We need the outer arm tube for a folding spray drone: it carries one motor pod beyond the fold. Measure along the arm from the fold's joint face.

At the inner end it is bonded into a socket of 35.1 mm bore, from its floor at 10 mm to its mouth at 50 mm. Two 4 mm dowels enter there at 16 mm, one from above and one from below. At the outer end the pod's clamp, also 35.1 mm, grips from 298 to 335 mm, where the tube butts. A vertical 3 mm spring pin at 317 mm keeps the rotor upright. Power leads with a 15.6 × 8.2 mm plug are drawn through.

The rotor axis is at 385 mm and lifts 97 N at most. Every gram here is lifted on each flight. Quantity is 1,200 a year, for wet outdoor use.

Weight matters, so I look for a thin wall that carries the load with a margin. Where the tube leaves the socket the moment is 97 N × 335 mm = 32.5 N m. A 35 × 1 mm tube has a section modulus of 883 mm³, which gives 37 MPa. At the dowel holes, ignoring any help from the socket round them, it is 48 MPa. Both are low for 6061-T6.

A 1.5 mm wall would add about 45 g an arm, or 270 g an aircraft, for strength that isn't needed.

The length is 325 mm, from floor to butt. Both cross holes are vertical and match their pins, 4 mm and 3 mm, so they fix the rotor's angle about the arm. The 33 mm bore leaves the plug free. It is plain tube, sawn square and drilled.

CAD program (build123d, mm):

```python
"""Arm tube, along x; x = 0 is its inner end, 10 mm out from the fold's joint face."""

from build123d import *

UP = (0, 0, 1)
DOWEL = (4, 8)
ROTOR_R = 700
ARM_D = 35
ARM_WALL = 1
FOLD_R = 315
FOLD_FLOOR = 10
TONGUE_PIN_X = 16
POD_SOCKET_X = -50
POD_PIN, POD_PIN_X = (3, 40), -68  # a spring pin through clamp and tube keeps the rotor upright
ARM_TUBE_L = ROTOR_R + POD_SOCKET_X - FOLD_R - FOLD_FLOOR


def rod(at, along, d, length, mode=Mode.ADD):
    add(Solid.make_cylinder(d / 2, length, Plane(at, z_dir=along)), mode=mode)


def drill(at, along, d, depth):
    rod(at, along, d, depth, Mode.SUBTRACT)


ARM_TUBE_HOLES = [(TONGUE_PIN_X - FOLD_FLOOR, UP, DOWEL[0]), (ARM_TUBE_L + POD_PIN_X - POD_SOCKET_X, UP, POD_PIN[0])]
d = ARM_D
wall = ARM_WALL
length = ARM_TUBE_L
holes = ARM_TUBE_HOLES

with BuildPart() as piece:
    with BuildSketch(Plane.YZ):
        Circle(d / 2)
        Circle(d / 2 - wall, mode=Mode.SUBTRACT)
    extrude(amount=length)
    for x, along, size in holes:
        drill(Vector(x, 0, 0) - Vector(along) * d, along, size, 2 * d)

result = piece.part
```
